- Needed: 48 a year, one on the outer face of each swing arm of a rail bogie. It keeps the axle bearing in the arm and holds one end of a damper's pin.
- Datum: the axle's centre, on the arm's face. The arm is round here, 150 mm radius, with four 17.5 through holes on a 256 circle at 45°.
- The bearing's outer ring is 210 across. A 165 mm sleeve turns with the axle and passes through.
- The damper's M16 pin is 215 mm outward from the axle and 40 below it. A second plate on the arm's other face holds its far end.
- Loads: 50 kN sideways from the bearing; 6 kN from the damper, shared by the two plates.
- The bogie frame is 40 mm from the arm's face.

Both jobs lie in the same plane, so one flat plate does them: a disc with an ear, laser-cut from 12 mm S355. Plate and bolt head together take 22 of the 40 mm.

The opening is 190. It clears the turning sleeve by 12.5 all round and still covers 10 mm of the bearing's ring: 50,000 / 6,280 mm2 = 8 MPa. The disc has a radius of 148, 2 inside the arm's edge, so it never overhangs. Four 17.5 holes take through bolts that clamp this plate, the arm and the plate opposite together.

The ear has a 30 mm radius about the damper's pin and runs into the disc along straight tangents, so there is no notch at its root. Its share of the damper's force is 3 kN, and 3,000 / (16 x 12) = 16 MPa in the hole.

The model, in FreeCAD:

```python
"""Outer retainer."""

from math import acos, atan2, cos, degrees, radians, sin
import FreeCAD as App
import Part
from FreeCAD import Vector

PLATE = 12  # thickness
ARM_R = 150
RETAINER_BORE = 190
RETAINER_PCD = 256
DAMPER_EYE = Vector(215, -40, 0)
CLEAR = {3: 3.4, 4: 4.5, 5: 5.5, 6: 6.6, 8: 9, 10: 11, 12: 13.5, 16: 17.5, 20: 22, 24: 25}


def polar(r, angle, about=Vector(0, 0, 0)):
    return about + Vector(r * cos(radians(angle)), r * sin(radians(angle)), 0)


def ring(pcd, count, first=0, about=Vector(0, 0, 0)):
    return [polar(pcd / 2, first + 360 * k / count, about) for k in range(count)]


def belt(circles):
    """The face inside a band that is drawn round circles (centre, r), listed anticlockwise."""
    pairs = list(zip(circles, circles[1:] + circles[:1]))
    normals = [degrees(atan2(q.y - p.y, q.x - p.x) - acos((r - s) / p.distanceToPoint(q))) for (p, r), (q, s) in pairs]
    edges = []
    for k, ((p, r), (q, s)) in enumerate(pairs):
        come, go = normals[k - 1], normals[k]
        edges.append(Part.Arc(polar(r, come, p), polar(r, come + (go - come) % 360 / 2, p), polar(r, go, p)).toShape())
        edges.append(Part.LineSegment(polar(r, go, p), polar(s, go, q)).toShape())
    return Part.Face(Part.Wire(edges))


def holes(d, points=(Vector(0, 0, 0),)):
    """Cylinders for round holes through the plate."""
    return [Part.makeCylinder(d / 2, PLATE, point) for point in points]


RETAINER_HOLES = ring(RETAINER_PCD, 4, 45)


def retainer_outline():
    return belt([(Vector(0, 0, 0), ARM_R - 2), (DAMPER_EYE, 30)])


retainer = retainer_outline().extrude(Vector(0, 0, PLATE))
for hole in holes(RETAINER_BORE) + holes(CLEAR[16], [*RETAINER_HOLES, DAMPER_EYE]):
    retainer = retainer.cut(hole)

result = retainer
Part.show(result)
```
